The engine of a slope mower stands open at the rear on a flat steel plate. People load and unload the machine from that end. A guard is needed that keeps hands and branches off the hot cylinders and still lets cooling air out.

Measure x rearward from the crankshaft axis, y from the middle and z from the plate's top.

- Fixing: tapped M6 holes in the plate at x 135 and 215, y ±305, reached from above.
- Engine: cylinders reach y ±278 at x 211. An air hose reaches x 352 at z 350.
- The rear bumper's top plate lies at z 10 from x 259 rearward and must come off without touching the guard.
- The bumper's outer face is at x 422; stay inside it.
- Cover to z 300 or higher at the rear. No opening wider than 10 mm above z 40.
- Vibration, heat, rain; 300 a year.

One sheet wrapped round the engine needs no frame: the four upright bends stiffen it. I take 3 mm S235, laser cut and bent.

The sides stand at y ±340, 59 mm outside the cylinders less the sheet. Slanted corners lead to a rear face at x 394, whose inside clears the hose by 39 mm. The rear reaches z 375. The top edge falls across the slanted corners to z 316 at the sides, and the front top corners are cut away.

Each side ends below in a foot bent inward, with two 6.6 mm holes for the M6 screws. The rear edge stops at z 14, 4 mm above the bumper's plate. The sheet is cut away up to z 40 at the corners beside each foot, so the foot can be bent without tearing the upright bend.

Air leaves through 27 slots, all 9 mm wide: 15 in the rear face and six in each slanted corner.

The part in CadQuery (millimetres):

```python
"""Guard. Here the crankshaft axis lies at x = 250 and the plate's top at z = 510; y counts from the middle."""

import math
import cadquery as cq

CLEAR = {3: 3.4, 4: 4.5, 5: 5.5, 6: 6.6, 8: 9, 10: 11, 12: 13.5, 16: 17.5}
WALL_Y = 340
FLOOR_Z = 510
SPARE_D = 6.6
GUARD_T, GUARD_PLAN = 3, [(348, WALL_Y), (520, WALL_Y), (644, 196)]
GUARD_LOW, GUARD_TOP, GUARD_FOOT = 826, 885, 524
GUARD_ROWS = [552 + 42 * k for k in range(5)]
GUARD_BOLTS, GUARD_SPARES = [(385, 305), (465, 305)], [(372, 554), (372, 607), (451, 593)]

(x0, y0), (x1, y1), (x2, y2) = GUARD_PLAN
slant, rise, low = math.dist((x1, y1), (x2, y2)), GUARD_TOP - GUARD_LOW, FLOOR_Z + 2 * GUARD_T


def block(r):
    """The space within the guard's left half, with bends of radius r about the bend axes; it runs past both open ends."""
    return (
        cq.Workplane("XY", origin=(0, 0, low))
        .polyline([(x0 - 20, -y0), (x1, -y1), (x2, -y2), (x2, 20), (x0 - 20, 20)])
        .close()
        .offset2D(-2 * GUARD_T)
        .offset2D(r)
        .extrude(GUARD_TOP - low)
    )


# the left half is drawn, then mirrored
half = cq.Workplane("XY", origin=(x0, -400, 0)).box(400, 400, 1000, centered=False)
guard = block(2 * GUARD_T).cut(block(GUARD_T)).intersect(half)

side_cuts = (
    cq.Workplane("XZ", origin=(0, -y0, 0))
    .polyline([(x0, 748), (x0 + 78, GUARD_LOW), (x0 + 78, GUARD_TOP), (x0, GUARD_TOP)])
    .close()
    .moveTo(x1 - 7, 275)
    .rect(14, 550)
    .pushPoints(GUARD_SPARES)
    .circle(SPARE_D / 2)
    .extrude(-15)
)

slot_rise = 115 * rise / slant
slant_cuts = (
    cq.Workplane(cq.Plane(origin=(x1, -y1, 0), xDir=(x2 - x1, y1 - y2, 0), normal=(y1 - y2, x1 - x2, 0)))
    .polyline([(-250, GUARD_LOW), (4, GUARD_LOW), (slant - 4, GUARD_TOP), (slant - 4, 900), (-250, 900)])
    .close()
    .moveTo(-3, 500)
    .lineTo(400, 500)
    .lineTo(400, GUARD_FOOT)
    .lineTo(24, GUARD_FOOT)
    .lineTo(24, 550 - 8)
    .tangentArcPoint((-8, 8))
    .lineTo(-3, 550)
    .close()
    .pushPoints([((40 + 155) / 2, 595 + 42 * k + slot_rise / 2) for k in range(6)])
    .slot2D(math.hypot(115, slot_rise) + 9, 9, math.degrees(math.atan2(rise, slant)))
    .pushPoints([(122, 594)])
    .circle(4)
    .extrude(-150)
)

front_cuts = (
    cq.Workplane("YZ", origin=(x2, 0, 0))
    .pushPoints([(-128, z) for z in GUARD_ROWS] + [(0, z) for k, z in enumerate(GUARD_ROWS) if k not in (2, 3)])
    .slot2D(92 + 9, 9)
    .pushPoints([(0, z) for z in (768, 841)])
    .slot2D(320 + 9, 9)
    .extrude(-GUARD_T)
)

guard = guard.cut(side_cuts).cut(slant_cuts).cut(front_cuts)

# the foot and its bend, with a short lap into the wall
foot_y = -y0 + 2 * GUARD_T + 46
foot = (
    cq.Workplane("YZ", origin=(x0, 0, 0))
    .moveTo(-y0 + GUARD_T, low + GUARD_T)
    .lineTo(-y0 + GUARD_T, low)
    .tangentArcPoint((GUARD_T, -GUARD_T))
    .lineTo(foot_y, FLOOR_Z + GUARD_T)
    .lineTo(foot_y, FLOOR_Z)
    .lineTo(-y0 + 2 * GUARD_T, FLOOR_Z)
    .tangentArcPoint((-2 * GUARD_T, 2 * GUARD_T))
    .lineTo(-y0, low + GUARD_T)
    .close()
    .extrude(x1 - 14 - x0)
    .edges("|Z and >Y")
    .fillet(8)
)
bolt_holes = (
    cq.Workplane("XY", origin=(0, 0, FLOOR_Z))
    .pushPoints([(x, -y) for x, y in GUARD_BOLTS])
    .circle(CLEAR[6] / 2)
    .extrude(GUARD_T)
)
guard = guard.union(foot.cut(bolt_holes))

result = guard.union(guard.mirror("XZ"))
```
